The hood covers a chaff cutter's knives and swings forward for work on them. Positions are from its hinge axis, rearward and up, with the hood shut.

- Hinges: two, 55 mm wide, centred 60 mm each side of the middle. Their leaves lie against the hood's front, 6 mm back, with M5 screws 14 mm up and 34 mm apart.
- Frame: top 6 mm down.
- Knives: 145.3 mm radius about an axis 173 mm back and 38.5 mm up.
- Rest: a steel cover, its top 249 mm up, from 319 mm back.
- Clamp: an M8 knob screws into a thread 339 mm back, on the centreline.
- Side cheeks: 2 mm steel, outer faces 246 mm apart, welded under the hood's edges.
- It must be easy to lift by hand and stop thrown chaff.
- 600 a year.

One strip of 2 mm DC01, 246 mm wide, forms front, curve and top. It is laser-cut flat with its holes; then the curve is rolled and the grip folded.

The front rises from 4 mm below the hinge axis, which leaves 2 mm to the frame. It turns into the top through a 190 mm radius. This follows the knives, with about 20 mm to their circle at the closest point, and leaves no corner where chaff can pack. The top lies on the steel cover, so the knob clamps metal on metal.

At the rear a tab 80 mm wide turns up at 35 degrees. Fingers fit under it, and its corners are rounded.

An 11 mm hole gives the M8 knob 3 mm of play for errors in the welded parts. Four 5.5 mm holes pass the hinge screws, which need a thicker piece behind the sheet to hold them.

The part in OpenSCAD (millimetres):

```openscad
/*
Hood, shut. Y points rearward and Z up.

The origin is mid-width at the foot of the front's outer face, 6 mm behind the hinge axis and 4 mm below it.
*/

$fn = 96;
eps = 0.1;

TOP = 770;
CLEAR_5 = 5.5;  // clearance holes
CLEAR_10 = 11;
SHEET = 2;
BEND_R = 2;
HEAD_TOP = 1023;
TIE_Y = [366, 535];
HOOD_X = 123;
HOOD_Y = 33;
HOOD_Z = TOP + 2;
HOOD_END = 410;
HOOD_R = 190;
HOOD_TOP = HEAD_TOP + 2 * SHEET;
HOOD_GRIP = [80, 32, 35];
HINGE_X = [-60, 60];
HINGE_D = 12;
HINGE_SCREW = 14;  // countersunk screws under the paint
HINGE_PITCH = 34;
HINGE_Z = TOP + HINGE_D / 2;
HINGE_HOLES = [for (x = HINGE_X, s = [-1, 1]) x + s * HINGE_PITCH / 2];

function polar(r, angle) = r * [cos(angle), sin(angle)];
function arc(centre, r, from, to, steps) =
    [for (i = [0:steps]) centre + polar(r, from + (to - from) * i / steps)];

high = HOOD_TOP - HOOD_Z;
long = HOOD_END - HOOD_Y;
knee = [long + 10, high];
grip_width = HOOD_GRIP[0];
grip_length = HOOD_GRIP[1];
grip_angle = HOOD_GRIP[2];
grip_r = 10;
setback = BEND_R * tan(grip_angle / 2);  // from the knee to the ends of its bend
tip = knee + polar(grip_length + eps, grip_angle);  // the outline trims the excess
through = polar(SHEET, grip_angle - 90);  // through the sheet of the grip

front_centre = [HOOD_R, high - HOOD_R];
bend_centre = [knee.x - setback, high + BEND_R];

// the folded strip, metal on the inside of the hood
module strip() {
    rotate([90, 0, 90])
        linear_extrude(height = 2 * HOOD_X, center = true)
            polygon(concat(
                [[0, 0]],
                arc(front_centre, HOOD_R, 180, 90, 90),
                arc(bend_centre, BEND_R, -90, grip_angle - 90, 12),
                [tip, tip + through],
                arc(bend_centre, BEND_R + SHEET, grip_angle - 90, -90, 12),
                arc(front_centre, HOOD_R - SHEET, 90, 180, 90),
                [[SHEET, 0]]
            ));
}

// full width up to the rear edge, only the grip beyond it
module outline() {
    translate([-HOOD_X - eps, -eps, -eps])
        cube([2 * (HOOD_X + eps), long + eps, 2 * high]);

    // square to the sheet of the grip, with rounded corners at its tip
    translate([0, knee.x, knee.y])
        rotate([grip_angle, 0, 0])
            linear_extrude(height = grip_length, center = true)
                hull() {
                    translate([-grip_width / 2, -grip_length])
                        square([grip_width, grip_length]);
                    for (s = [-1, 1])
                        translate([s * (grip_width / 2 - grip_r), grip_length - grip_r])
                            circle(r = grip_r);
                }
}

module tie_hole() {
    translate([0, TIE_Y[0] - HOOD_Y, 0])
        cylinder(d = CLEAR_10, h = 2 * high);
}

module hinge_holes() {
    for (x = HINGE_HOLES)
        translate([x, 0, HINGE_Z + HINGE_SCREW - HOOD_Z])
            rotate([90, 0, 0])
                cylinder(d = CLEAR_5, h = 20, center = true);
}

difference() {
    intersection() {
        strip();
        outline();
    }
    tie_hole();
    hinge_holes();
}
```
